Design the support that holds a swivel caster above an opening in our robot's chassis. Four go into each robot, 4,000 a year. Take the swivel axis and the top of the steel chassis plate as datum.

The opening is 156 mm across. The caster's top plate measures 82 x 102 mm and is 5 mm thick, with four holes for M8 at 60 x 80 mm. Its upper face must sit 57 mm above the chassis plate, and screws can only come from below. The wheels trail by 30 mm and sweep a radius of 74 mm.

On two of the four, a cover post with an M6 stud stands on top at the axis, and an 8 mm beam from the mast is welded on, its near face 90 mm from the axis. The worst load is 2,600 N upward through one caster, when the robot brakes hard. The chassis is welded and powder-coated.

A strip folded into a U does the whole job with two bends and no joint of its own. It is laser-cut from 8 mm S235, which welds to the chassis.

The legs stand with their inner faces 82 mm from the axis. That is 4 mm outside the opening and 8 mm clear of the wheels' sweep. Their outer faces, at 90 mm, meet the mast's beam. The strip is 88 mm wide, enough to back the 82 mm caster plate.

Taken as one force at mid-span, the load bends the top by 2,600 x 172 / 4 = 112 N m. Across the M6 hole the section modulus is 82 x 8² / 6 = 875 mm³, so the stress is at most 128 MPa against a yield of 235.

The four M8 holes are tapped in the 8 mm itself, so no nuts are needed above. They and the M6 hole are drilled after welding, when the legs have stopped moving.

The part in CadQuery (millimetres):

```python
"""Caster bridge. The swivel axis is the z axis; z is from the ground, so the top of the chassis plate is at z = 43."""

import cadquery as cq

FLOOR_Z = (35, 43)
FLOOR = FLOOR_Z[1]
CASTER_TOP = 100
CASTER_BOLTS = [(u, v) for u in (-30, 30) for v in (-40, 40)]
CASTER_BRIDGE_T, CASTER_BRIDGE_W, CASTER_HOLE = 8, 88, 156
CASTER_BRIDGE_TOP = CASTER_TOP + CASTER_BRIDGE_T

t = CASTER_BRIDGE_T
leg = CASTER_HOLE / 2 + t
radius = 12

inside = (
    cq.Workplane("XY", origin=(0, 0, FLOOR))
    .box(CASTER_BRIDGE_W, 2 * leg - t, CASTER_TOP - FLOOR, centered=(True, True, False))
    .edges("|X and >Z")
    .fillet(radius)
)

result = (
    cq.Workplane("XY", origin=(0, 0, FLOOR))
    .box(CASTER_BRIDGE_W, 2 * leg + t, CASTER_BRIDGE_TOP - FLOOR, centered=(True, True, False))
    .edges("|X and >Z")
    .fillet(radius + t)
    .cut(inside)
    .copyWorkplane(cq.Workplane("XY", origin=(0, 0, CASTER_BRIDGE_TOP)))
    .pushPoints(CASTER_BOLTS)
    .hole(8, t)
    .copyWorkplane(cq.Workplane("XY", origin=(0, 0, CASTER_BRIDGE_TOP)))
    .hole(6, t)
)
```
